A robot holds a MIG/MAG torch in an aluminium clamp. The torch's metal body is live with the welding voltage, up to 113 V, and the robot must not be. This part separates them and still lets the clamp hold firmly. Datum: the clamp's middle, z toward the torch's lead.
- Torch body: 22 mm round.
- Clamp: two halves, 26 mm bore, from z = −15 to 15, with a 1 mm slit on each side where dust settles.
- Below, the torch's plastic nut, 42 mm across at its top, ends at z = −20.
- Above, an insulating collar stands on the clamp. Its 26.1 mm bore is open up to z = 22.
- The body gets warm in use; the torch must neither slip nor creep.
- 500 a year.

A split liner would be easier to fit, but its joint would lie beside the clamp's slits, where metal dust could bridge it. So I make one closed tube and press it onto the body: 21.9 mm bore on 22 mm.

It fills the clamp's 26 mm bore with a wall of 2.05 mm. That is ample for 113 V, yet thin enough for the clamp to squeeze onto the torch. A soft plastic would creep when warm and let the torch slip; phenolic laminate keeps its thickness under pressure.

The ends matter as much as the wall. At the bottom a flange 32 mm across fills the 5 mm between nut and clamp, and sets the torch's height. At the top the tube runs 6.8 mm past the clamp into the collar, ending at z = 21.8, so no straight path is left from body to clamp. But pressed onto the body, the tube swells by about 0.09 mm. At 26 mm across, that would leave only 0.01 mm of play in the collar's 26.1 mm bore, and many would jam there. So the top is 25.8 mm across, which leaves 0.21 mm. This smaller size starts 0.5 mm below the clamp's upper face, to keep the full size out of the collar. It is turned from laminate tube and parted off.

The part in CadQuery (millimetres):

```python
"""Torch sleeve. Keeps the welding current out of the arm: unbroken from the torch's nut to well inside the collar, and thin enough for the clamp to squeeze."""

import cadquery as cq

LEAD_IN = 0.5
CLAMP_HEIGHT = 30
CLAMP_BORE = 26
COLLAR_WEB = (22, 23.5)
SLEEVE_GRIP = 0.1
COLLAR_RELIEF = 0.2  # off the top's diameter: the press fit swells it by 0.09, and the collar's bore is 26.1
TORCH_D = 22
NUT_TOP = -20

foot, end, r, bore = -CLAMP_HEIGHT / 2, COLLAR_WEB[0] - 0.2, CLAMP_BORE / 2, (TORCH_D - SLEEVE_GRIP) / 2
top, step = r - COLLAR_RELIEF / 2, CLAMP_HEIGHT / 2 - LEAD_IN  # the step lies inside the clamp, clear of the collar

# An outline of (radius, z), revolved about z
result = (
    cq.Workplane("XZ")
    .polyline([
        (bore, NUT_TOP),
        (r + 3, NUT_TOP),
        (r + 3, foot),
        (r, foot),
        (r, step),
        (top, step),
        (top, end - LEAD_IN),
        (top - LEAD_IN, end),
        (bore + LEAD_IN, end),
        (bore, end - LEAD_IN),
    ])
    .close()
    .revolve(360, (0, 0, 0), (0, 1, 0))
)
```
